At the rear end of its travel, a machine's carriage has to interrupt a slotted optical sensor to find its home position. The sensor's slot is 5 mm wide and lies along the travel. The carriage offers an upright face with two M3 threads, 10 mm apart along the travel. When the carriage reaches its end, the light beam is 44 mm ahead of the trailing thread. The slot's floor lies 6 mm below the line of the threads and its open top 3 mm above. The face itself is in line with a plane 1.1 mm inside the slot's near wall. The carriage passes at up to 600 mm/s and may overrun by 9 mm. Two go into each machine, 120 a year.

Because the mounting face already lines up with the slot, a flat strip does the job and needs no bend. It is 1 mm thick, which leaves 1.1 mm to the near wall of the slot and 2.9 to the far one.

The strip is 52 long and reaches 47 ahead of the trailing screw, so its edge is 3 mm past the beam at the end of travel and the sensor switches just before it. At 8 high it covers from 2 mm above the slot's floor to past its open top, and blocks the beam wherever it lies in between.

Stainless 304 is opaque, stiff at this thickness and needs no coating that could chip into the sensor. Laser cutting gives the outline and the two 3.4 mm holes in one go. Tumbling takes off the burr, and the corners are rounded at 1 mm.

The part in build123d (millimetres):

```python
"""Y flag. It lies against the carriage's face at x = 0; y points ahead along the travel, z up. The trailing screw is at y = 3, z = 19, and Y_FLAG_L is the front edge's y."""

from build123d import *

RIGHT = (1, 0, 0)
CUT = Mode.SUBTRACT
CLEAR = {3: 3.4, 4: 4.5, 5: 5.5, 6: 6.6, 8: 9, 12: 13.5}
Y_FLAG_SCREWS = [(3, 19), (13, 19)]
Y_FLAG_L = 50
FLAG_T = 1


def on(way, points):
    """Places at the points, each with its z along way."""
    return [Plane(p, z_dir=way).location for p in points]


def on_x(points, x, way):
    return on(way, [(x, y, z) for y, z in points])


def rod(d, z0, z1, mode=Mode.ADD):
    with Locations((0, 0, (z0 + z1) / 2)):
        Cylinder(d / 2, abs(z1 - z0), mode=mode)


def outline(points, plane=Plane.XY, radius=0):
    with BuildSketch(plane) as sketch:
        turn = sum(a[0] * b[1] - b[0] * a[1] for a, b in zip(points, [*points[1:], points[0]]))
        Polygon(*(points if turn > 0 else points[::-1]), align=None)
        if radius:
            fillet(sketch.vertices(), radius)
    return sketch.sketch


def drill(places, d, depth):
    with Locations(*places):
        rod(d, -depth, 0, CUT)


z = Y_FLAG_SCREWS[0][1]
with BuildPart() as flag:
    extrude(outline([(-2, z - 4), (Y_FLAG_L, z - 4), (Y_FLAG_L, z + 4), (-2, z + 4)], Plane.YZ, 1), -FLAG_T)
    drill(on_x(Y_FLAG_SCREWS, 0, RIGHT), CLEAR[3], FLAG_T)

result = flag.part
```
